This part holds the drive wheel's bearings and joins them to the gear case of a driverless truck. Distances run from the wheel's middle plane toward the case, in mm.

The case's face lies at 44. It has a 100 bore, and eight M8 threads on a 116 circle from 22.5°. Gear teeth start at 65.

Inside go two taper roller bearings, 40 x 80 x 19.75, with the backs of their outer rings toward each other at 24 and 40, and a shaft seal 60 x 80 x 8 that starts at -5.5.

The shaft's flange, 110 across, turns with its face at -7. The wheel's hub turns round everything up to 40, with a 144 inside diameter.

The floor pushes up with 15 kN at 0. The case holds oil, and none may leak out. 150 a year.

The wheel's load acts 44 mm outside the case's face, a moment of 660 N·m. A 16 mm flange takes it; the most loaded of eight M8 screws pulls 4 x 660 / (8 x 0.116) = 2.8 kN. A 99.97 mm pilot in the case's bore carries the 15 kN itself, so the screws see no shear.

Both outer rings are pressed into 79.98 mm seats against one inner lip, 16 mm wide. That lip takes thrust both ways. The seal shares the outer seat.

The flange is 134 mm across, 5 mm clear of the turning hub all round. The inner end stops at 60, short of the gear.

A groove in the pilot holds a 3 mm O-ring, squeezed to 2.4 mm, and leaves 7.6 mm of wall over the bearing. The piece is turned from continuous-cast hollow bar in ductile iron, which saves a pattern and most of the boring.

CAD program (FreeCAD, mm):

```python
"""Bearing carrier."""

import math
import FreeCAD as App
import Part
from FreeCAD import Vector

CLEAR = {3: 3.4, 4: 4.5, 5: 5.5, 6: 6.6, 8: 9, 10: 11, 12: 13.5, 16: 17.5, 20: 22}
LEAD_IN = 0.8  # chamfer on shaft ends and bore mouths
SLIP = 0.03
SEAT = 0.02


def ring_of(diameter, count, start=0):
    return [(diameter / 2 * math.cos(a), diameter / 2 * math.sin(a)) for a in (math.radians(start + 360 * k / count) for k in range(count))]


CASE_W = 44
CASE_FLOOR = 62
CARRIER_PILOT, CARRIER_FLANGE, CARRIER_FLANGE_T, CARRIER_SCREWS = 100, 134, 16, ring_of(116, 8, 22.5)
PILOT_GROOVE = (95.2, 50, 4)
TAPER_OD = 80
TAPER_BACKS = (24, 40)
SEAL_W = -5.5


def section(*corners):
    """The half section of a round piece, through corners (diameter, z) or (diameter, z, chamfer)."""
    corners = [(Vector(c[0] / 2, 0, c[1]), c[2] if len(c) > 2 else 0) for c in corners]
    points = []
    for k, (p, chamfer) in enumerate(corners):
        if chamfer:
            before = corners[k - 1][0] - p
            after = corners[(k + 1) % len(corners)][0] - p
            points.append(p + before * (chamfer / before.Length))
            points.append(p + after * (chamfer / after.Length))
        else:
            points.append(p)
    return Part.Face(Part.makePolygon(points + points[:1]))


flange, end, pilot, seat = CASE_W - CARRIER_FLANGE_T, CASE_FLOOR - 2, CARRIER_PILOT - SLIP, TAPER_OD - SEAT
floor, start, width = PILOT_GROOVE
profile = section((seat, SEAL_W, LEAD_IN), (98, SEAL_W, 2), (98, flange), (CARRIER_FLANGE, flange, 1), (CARRIER_FLANGE, CASE_W, 1), (pilot, CASE_W),
                  (pilot, start), (floor, start), (floor, start + width), (pilot, start + width), (pilot, end, LEAD_IN), (seat, end, LEAD_IN),
                  (seat, TAPER_BACKS[1]), (70, TAPER_BACKS[1]), (70, TAPER_BACKS[0]), (seat, TAPER_BACKS[0]))
carrier = profile.revolve(Vector(0, 0, 0), Vector(0, 0, 1), 360)
carrier = carrier.cut([Part.makeCylinder(CLEAR[8] / 2, CARRIER_FLANGE_T + 2, Vector(x, y, flange - 1)) for x, y in CARRIER_SCREWS])

result = carrier
Part.show(result)
```
